Design the support for the tail of a 110 mm M.2 drive. It stays on the circuit board for good. Each card has two, which makes 40,000 a year.

All heights are in mm from the board's component face, on the support's axis. The drive's underside must lie at 1.5; the drive is 0.8 thick. The end of the drive has a half-round notch of 3.5 diameter, centred on the axis, which should be located sideways. An M2 screw, 2.5 long under a 5.0 head, clamps the drive from above at up to 0.2 N m.

The board is 1.57 thick and has a plated 3.4 hole here; its edge is 3.45 from the axis. The card is soldered in a reflow oven and then works indoors.

A soldered brass turning suits a support that never comes off. C360 cuts cleanly, and a tin finish takes the solder.

The body is 5.0 across, matching the screw head, and 0.95 inside the board's edge. Its shoulder at 1.5 carries the drive. A pilot 3.2 across stands in the notch with 0.15 clearance all round. It is 0.6 high and so ends 0.2 below the drive's top. The head then clamps the drive and not the pilot.

The screw's tip reaches 0.2 below the board's face. Less the lead-in, it engages about 2.2 of thread, or 1.1 diameters. The thread goes right through, which avoids a blind tap.

Below, a 3.2 spigot enters the 3.4 hole with room for solder. At 1.5 long it stays inside the board's thickness, so nothing projects behind.

The part in FreeCAD (millimetres):

```python
"""Standoff. Carries the tail of a 22110 drive; its pilot stands in the drive's notch."""

import FreeCAD as App
import Part
from FreeCAD import Vector

M2 = 2.0
M2_MOUTH = 2.2
SPIGOT_D = 3.2
SPIGOT_L = 1.5
DRIVE_Z = 1.5
STANDOFF_D = 5.0
PILOT_D = 3.2
PILOT_H = 0.6

top = DRIVE_Z + PILOT_H

body = Part.makeCylinder(STANDOFF_D / 2, DRIVE_Z)
pilot = Part.makeCylinder(PILOT_D / 2, PILOT_H, Vector(0, 0, DRIVE_Z))
spigot = Part.makeCylinder(SPIGOT_D / 2, SPIGOT_L, Vector(0, 0, -SPIGOT_L))
standoff = body.fuse(pilot).fuse(spigot)

bore = Part.makeCylinder(M2 / 2, SPIGOT_L + top + 2, Vector(0, 0, -SPIGOT_L - 1))
# 90 degree countersink: as deep as its radius
mouth = Part.makeCone(0, M2_MOUTH / 2, M2_MOUTH / 2, Vector(0, 0, top - M2_MOUTH / 2))
standoff = standoff.cut(bore).cut(mouth)

result = standoff
Part.show(result)
```
